Near the foot of a hardness tester, a coil senses a passing magnet. This piece covers the coil and carries the case's load down to the guide tube. All heights are in mm above the work.

- The coil's bobbin has a foot 15.4 mm across, from 8.2 to 9.0, standing on a tube flange of 15.45 mm that starts at 7.0. The piece must hold the foot down and centre on the flange.
- Above the foot the bobbin is up to 13.4 mm across.
- The case rests on the piece at 12.0. A 16 mm bore in the case, 2.2 mm deep, centres it. A nut at the top of the guide tube draws case, piece and flange together.
- A removable ring, 20 mm across, ends at 5.5 and must not touch it. Only its neck, 12 mm across, goes on up to the flange at 7.0.
- Eddy currents near the coil would spoil the reading.
- Load from the case: 100 N downward, up to 6 mm off the axis.
- No wider than the removable ring.
- -10 to 40 °C, dry. 1,200 pieces a year.

A metal collar would form a closed conducting loop round the coil, so this one is plastic. Acetal turns cleanly to size and takes up little water, which suits a part that holds other parts at set heights. A plain round piece in this number is turned from bar and needs no mould.

The bore has two steps. The lower, 15.5 mm wide, fits over flange and foot; the upper, 13.8 mm, clears the bobbin by 0.2 mm a side. The step between them, 9.0 mm above the work, presses on the foot. Under 100 N it carries 100 / (π/4 × (15.4² - 13.8²)) = 2.7 MPa. A push 6 mm off the axis raises that to about 7 MPa on one side, as long as the nut keeps the other side pressed. The nut's own pull comes on top: 500 N of it would add 14 MPa, which makes 21 MPa, still low beside acetal's yield strength of about 65 MPa.

A 15.95 mm spigot centres the case. It ends 0.2 mm short of the bore's floor, so the case rests on the shoulder. The underside stays 0.2 mm above the ring, and the outside widens from 18 mm at the case to 18.8 mm there.

The part in CadQuery (millimetres):

```python
"""Nose collar. Its seat clamps the bobbin's foot on the tube's flange.

z = 0 is the collar's underside, 5.7 mm above the work."""

import cadquery as cq

DEPTH = 18
BREAK = 0.3  # usual edge break
PLAY = 0.05
BOTTOM = 12
NOSE_SEAT_D = 16
NOSE_SEAT_Z = 14.2
COIL_Z = 11
COIL_H = 4
FOOT_T = 0.8
FLANGE_D = 15.5
FLANGE_TOP = COIL_Z - COIL_H / 2 - FOOT_T
RING_H = 5.5
COLLAR_D, SEAM = 18.8, 0.2
COLLAR_Z = RING_H + SEAM
COLLAR_BORE, COLLAR_SEAT = 13.8, FLANGE_TOP + FOOT_T - COLLAR_Z


def section(*corners):
    """The half section of a round piece, from corners (diameter, z)."""
    return cq.Workplane("XZ").polyline([(d / 2, z) for d, z in corners]).close()


shoulder, length, spigot = BOTTOM - COLLAR_Z, NOSE_SEAT_Z - SEAM - COLLAR_Z, NOSE_SEAT_D - PLAY
collar = (
    section((0, 0), (COLLAR_D, 0), (DEPTH, shoulder), (spigot, shoulder), (spigot, length), (0, length))
    .revolve(360, (0, 0, 0), (0, 1, 0))
    .edges("<Z or >Z")
    .chamfer(BREAK)
    .faces("<Z")
    .workplane(origin=(0, 0, 0))
    .cboreHole(COLLAR_BORE, FLANGE_D, COLLAR_SEAT)
)

result = collar
```
